Cables run down the inner side of each bridge column on our bench robot, in plain view. Design the duct that hides them; there are two columns, left and right, so 600 a year.

Take the column's inner face and rear face as datums.

- The column is 14 mm thick and 40 mm deep. Its rear face has two M3 threads, 7 mm outward from the inner face and 42 mm above and below the middle of the free height between deck and bridge.
- The free height between deck and bridge is 135 mm.
- Cables enter from below through a slot 14 mm wide and 24 mm deep. Its centre is 10 mm inward of the inner face and 24 mm ahead of the rear face.
- The thickest cable is 6 mm.
- The moving table passes 44 mm from the inner face.

It carries no load, but operators see it and wipe it. It must come off without disturbing the cables.

Three sides are enough, since the column itself is the fourth. The duct is a channel of 1 mm stainless 304, laser cut, bent twice and polished.

It stands 18 mm out from the column, which gives 17 mm inside and covers the cable slot's full width. The table still passes 26 mm away. The front leg stops 0.4 mm short of the column, so it needs no fitting.

The rear leg is longer, 30 mm, and laps 12 mm over the column's rear face. Both M3 screws go through that lap, out of the operator's sight. Undoing them lets the duct draw off inward, clear of the cables.

At 134.2 mm long it leaves 0.4 mm at deck and bridge. The holes are symmetrical about mid-height, so the same piece, turned upside down, fits the other column.

The model, in CadQuery:

```python
"""Column duct."""

import cadquery as cq

SIDES = (-1, 1)
CLEARANCE = {2.5: 2.9, 3: 3.4, 4: 4.5, 5: 5.5, 6: 6.6}
THIN_T = 1.0
SEAM = 0.4
DECK_Z = 100
COLUMN_X = 134
COLUMN_T = 14
COLUMN_Y = (320, 360)
DUCT_X, DUCT_LAP, DUCT_SCREW_Z = 116, 12, 42
BRIDGE_Z = 285
BRIDGE_H = 100

DUCT_D = COLUMN_Y[1] - COLUMN_Y[0]


def make_column_duct():
    """Hides the cables on a column's inner side; its long leg laps the column's rear face.
    Drawn as it stands on the right column. x runs outward from the duct's face toward the column, so the column's inner
    face lies at x = 18; y runs rearward from the middle of the column's depth, so its rear face lies at y = 20; z runs
    up from the middle of the free height."""
    t, height, width = THIN_T, BRIDGE_Z - BRIDGE_H / 2 - DECK_Z - 2 * SEAM, COLUMN_X - DUCT_X
    front, rear = -DUCT_D / 2, DUCT_D / 2 + t
    short, long = width - SEAM, width + DUCT_LAP
    duct = (
        cq.Workplane("XY", origin=(0, 0, -height / 2))
        .moveTo(short, front)
        .lineTo(2 * t, front)
        .tangentArcPoint((0, front + 2 * t), relative=False)
        .lineTo(0, rear - 2 * t)
        .tangentArcPoint((2 * t, rear), relative=False)
        .lineTo(long, rear)
        .lineTo(long, rear - t)
        .lineTo(2 * t, rear - t)
        .tangentArcPoint((t, rear - 2 * t), relative=False)
        .lineTo(t, front + 2 * t)
        .tangentArcPoint((2 * t, front + t), relative=False)
        .lineTo(short, front + t)
        .close()
        .extrude(height)
    )
    screws = (
        cq.Workplane("XZ", origin=(0, rear, 0))
        .pushPoints([(COLUMN_X + COLUMN_T / 2 - DUCT_X, s * DUCT_SCREW_Z) for s in SIDES])
        .circle(CLEARANCE[3] / 2)
        .extrude(t)
    )
    return duct.cut(screws)


result = make_column_duct()
```
